On top of a driverless truck's mast sits a small head with a camera, antenna and sounder, which needs a hood.

1. Datum: the underside of the floor bracket, on the centreline, below the front face of a cross beam; 1,760 mm above the floor that the truck stands on. The bracket is 4 mm thick and lies inside the hood; it reaches 167 mm forward at 47 mm from the middle, and 30 mm at 195.
2. A scanner looks out all round just below the datum. The hood must not hang lower.
3. The beam is 40 mm square, runs right across and lies 35 to 75 mm up.
4. Behind the beam a steel plate closes the rear, 40 to 44 mm back. It reaches 226 mm up at 52 mm from the middle, and 112 mm at 195.
5. The camera's front is 158 mm forward, centred 130 mm up. Its three 10 mm lenses span 60 mm upright.
6. Two tabs with M4 threads: 45 mm forward, 178 mm to each side, 45 mm up, facing 43° outward and 3° upward.
7. The truck stays under 2,200 mm. 300 a year.

A hood that bears no load, 300 times a year, suits vacuum-formed ABS: one forming tool and a trimming buck, on which the openings are routed. I form it from 6 mm sheet and count on 3 mm of wall.

The shape follows its contents. A narrow nose holds the camera, and cheeks at 43° lie flat on the two screw tabs. Sloping shoulders follow the rear plate. It is 416 mm wide, 220 mm long and 238 mm high, so the truck ends at 1,998 mm. The walls lean by 3° to leave the tool, and 22 mm radii keep the sheet from thinning at the edges.

Bottom and rear are open. The foot ends at the datum, above the scanner's view. A notch, starting 5 mm in front of the beam and 100 mm high, lets the hood drop over it from above. The camera looks through an upright slot of 19 × 76 mm. Two screws hold the hood.

The model, in OpenSCAD:

```openscad
// Head shell, in the truck's coordinates: the brief's datum is at (-238, 0, 1760), forward is -x and up is +z.

$fn = 96;
eps = 0.1;

SIDES = [-1, 1];
CLEAR = 4.5;  // ISO 273 clearance hole, M4
DRAFT = 3;
HEAD_Z = 1760;
HEAD_TOP = 1998;
HEAD_FRONT = -410;
HEAD_REAR = -190;
HEAD_HALF = 208;
HEAD_NOSE_HALF = 50;
HEAD_CHEEK = 43;
HEAD_CROWN_HALF = 60;
HEAD_SHOULDER = 52;
HEAD_BROW = [-400, 1944, 55];  // x, z and lean
HEAD_R = 22;
HEAD_T = 3;
HEAD_EDGE = [[-243, HEAD_Z - 15], [-243, 1860, 22], [HEAD_REAR + 15, 1860]];
HEAD_SLOT = [19, 76, 6];  // width, height and corner radius
HEAD_SLOT_Z = 1890;
HEAD_SCREW = [180, 1805];  // along the cheek, and height
STEPS = 12;  // facets across each rounded edge

// Planes are [normal, distance from the origin]. The facets lie HEAD_R inside
// the skin, so they meet at the centres of the rounded corners.
function facet(at, turn, lean) =
    let (n = [-cos(turn) * cos(lean), sin(turn) * cos(lean), sin(lean)])
    [n, n * at - HEAD_R];

// The point where three planes meet.
function meet(a, b, c) =
    (a[1] * cross(b[0], c[0]) + b[1] * cross(c[0], a[0]) + c[1] * cross(a[0], b[0]))
    / (a[0] * cross(b[0], c[0]));

// The part of a sphere that rounds the corner of three facets.
function corner(a, b, c, r) =
    let (centre = meet(a, b, c))
    [for (i = [0:STEPS], j = [0:STEPS - i])
        let (n = i * a[0] + j * b[0] + (STEPS - i - j) * c[0])
        centre + r * n / norm(n)];

// The arc that rounds the edge of two facets, where the edge meets a plane.
function edge_end(a, b, plane, r) =
    let (centre = meet(a, b, plane))
    [for (i = [0:STEPS])
        let (n = i * a[0] + (STEPS - i) * b[0])
        centre + r * n / norm(n)];

front = facet([HEAD_FRONT, 0, HEAD_Z], 0, DRAFT);
brow = facet([HEAD_BROW[0], 0, HEAD_BROW[1]], 0, HEAD_BROW[2]);
top = facet([0, 0, HEAD_TOP], 0, 90);
cheek = facet([HEAD_FRONT, HEAD_NOSE_HALF, HEAD_Z], HEAD_CHEEK, DRAFT);
side = facet([0, HEAD_HALF, HEAD_Z], 90, DRAFT);
shoulder = facet([0, HEAD_CROWN_HALF, HEAD_TOP], 90, HEAD_SHOULDER);

// The body runs on past the open rear and bottom.
rear = [[1, 0, 0], HEAD_REAR + 2 * HEAD_R];
low = [[0, 0, 1], HEAD_Z - 2 * HEAD_R];

module head_body(inset = 0) {
    r = HEAD_R - inset;
    half = concat(
        corner(front, brow, cheek, r),
        corner(brow, shoulder, cheek, r),
        corner(top, brow, shoulder, r),
        corner(shoulder, cheek, side, r),
        edge_end(front, cheek, low, r),
        edge_end(cheek, side, low, r),
        edge_end(top, shoulder, rear, r),
        edge_end(shoulder, side, rear, r),
        [meet(side, low, rear) + r * side[0]]
    );
    points = [for (s = SIDES, p = half) [p[0], s * p[1], p[2]]];
    hull()
        polyhedron(points, [for (i = [0:len(points) - 3]) [i, i + 1, i + 2]]);
}

// A place on the head's cheek, in line with its screw, with z facing out.
module on_cheek(s, z) {
    out = [-cos(HEAD_CHEEK), s * sin(HEAD_CHEEK), 0];
    along = [sin(HEAD_CHEEK), s * cos(HEAD_CHEEK), 0];
    translate([HEAD_FRONT, s * HEAD_NOSE_HALF, z]
              + along * HEAD_SCREW[0] - out * (z - HEAD_Z) * tan(DRAFT))
        rotate([0, 90 - DRAFT, 180 - s * HEAD_CHEEK])
            children();
}

// The clearance below and behind the head's edge, in x and z.
module edge_profile() {
    r = HEAD_EDGE[1][2];
    hull() {
        translate([HEAD_EDGE[1][0] + r, HEAD_EDGE[1][1] - r])
            circle(r = r);
        polygon([HEAD_EDGE[0], HEAD_EDGE[2], [HEAD_EDGE[2][0], HEAD_EDGE[0][1]]]);
    }
}

module slot_profile() {
    r = HEAD_SLOT[2];
    offset(r = r)
        square([HEAD_SLOT[0] - 2 * r, HEAD_SLOT[1] - 2 * r], center = true);
}

module shell() {
    difference() {
        intersection() {
            head_body();
            translate([HEAD_REAR - 2 * HEAD_HALF, -1.5 * HEAD_HALF, HEAD_Z])
                cube([2 * HEAD_HALF, 3 * HEAD_HALF, 2 * HEAD_HALF]);
        }
        head_body(HEAD_T);

        rotate([90, 0, 0])
            linear_extrude(height = 4 * HEAD_HALF, center = true)
                edge_profile();

        translate([HEAD_FRONT, 0, HEAD_SLOT_Z])
            rotate([90, 0, 90])
                linear_extrude(height = 20)
                    slot_profile();

        for (s = SIDES)
            on_cheek(s, HEAD_SCREW[1])
                translate([0, 0, -HEAD_T - eps])
                    cylinder(d = CLEAR, h = HEAD_T + 2 * eps);
    }
}

shell();
```
